Four of these carry a small camera under a quadcopter and keep the rotors' shake out of its picture.

- Hung mass: 14 g on the four together, pulling them in tension.
- Shake to keep out: 80 to 105 Hz. The camera's own bounce should be below 40 Hz.
- They join two level plates, each 1.2 mm thick with a 6 mm hole, whose facing sides are 7.2 mm apart.
- Up to 12 mm across between the plates, and 1.2 mm of height beyond each.
- Fitted by hand without tools or glue; they must not pull out when the aircraft tumbles.
- 0 to 40 degrees C, with sun and dust. The stiffness should change little over that range.
- 400,000 a year.

For a bounce near 30 Hz, 14 g needs about 0.5 N/mm in all, so each damper may have only 0.13 N/mm. A solid rubber post 7 mm long would be far too stiff. The damper is a hollow ball, 11.6 mm across and 5 mm high, whose 0.55 mm wall bends instead of stretching.

Silicone of 30 Shore A is soft and keeps its stiffness from cold to warm. By estimate the bounce is sqrt(520 / 0.014) / 2π = 31 Hz, and the camera's weight stretches the dampers by about 0.26 mm. The stiffness must be measured on moulded samples.

At each end a 6 mm neck fills the plate's hole, between a thin lip inside and a head of 9.6 mm outside. The head is folded and pulled through the hole. The lips stand 0.5 mm off the ball, so that it is free to bend.

A 4.4 mm bore runs right through. It makes the heads easy to fold, and lets the damper be stripped off its core after pressing.

The part in CadQuery (millimetres):

```python
"""Damper. A thin ball of 30 Shore A, free of its two lips: 0.13 N/mm. The camera bounces at 31 Hz, well under the rotors' 80 to 105."""

import cadquery as cq

DAMPER_D, DAMPER_H, DAMPER_NECK, DAMPER_HEAD, DAMPER_HEAD_T, DAMPER_LIP = 11.6, 7.2, 6, 9.6, 1, 0.6
DAMPER_BALL_H, DAMPER_BALL_R, DAMPER_WALL, DAMPER_BORE = 5, 2, 0.55, 4.4
PLATE_T = 1.2


def damper_ball(inset):
    return (
        cq.Workplane("XY")
        .cylinder(DAMPER_BALL_H - 2 * inset, DAMPER_D / 2 - inset)
        .edges("%CIRCLE")
        .fillet(DAMPER_BALL_R - inset)
    )


def damper_core():
    bore = cq.Workplane("XY").cylinder(DAMPER_H + 2 * (PLATE_T + DAMPER_HEAD_T), DAMPER_BORE / 2)
    return damper_ball(DAMPER_WALL).union(bore)


lip = cq.Workplane("XY").cylinder(DAMPER_LIP, DAMPER_D / 2 - 0.1)
head_z = DAMPER_H / 2 + PLATE_T
head = (
    cq.Workplane("XZ")
    .polyline([
        (0, head_z),
        (DAMPER_HEAD / 2, head_z),
        (DAMPER_HEAD / 2 - 0.5, head_z + DAMPER_HEAD_T),
        (0, head_z + DAMPER_HEAD_T),
    ])
    .close()
    .revolve(360, (0, 0), (0, 1))
)

damper = damper_ball(0).union(cq.Workplane("XY").cylinder(DAMPER_H + 2 * PLATE_T, DAMPER_NECK / 2))
for side in (1, -1):
    damper = damper.union(lip.translate((0, 0, side * (DAMPER_H - DAMPER_LIP) / 2)))
damper = damper.union(head).union(head.mirror("XY")).cut(damper_core())

result = damper
```
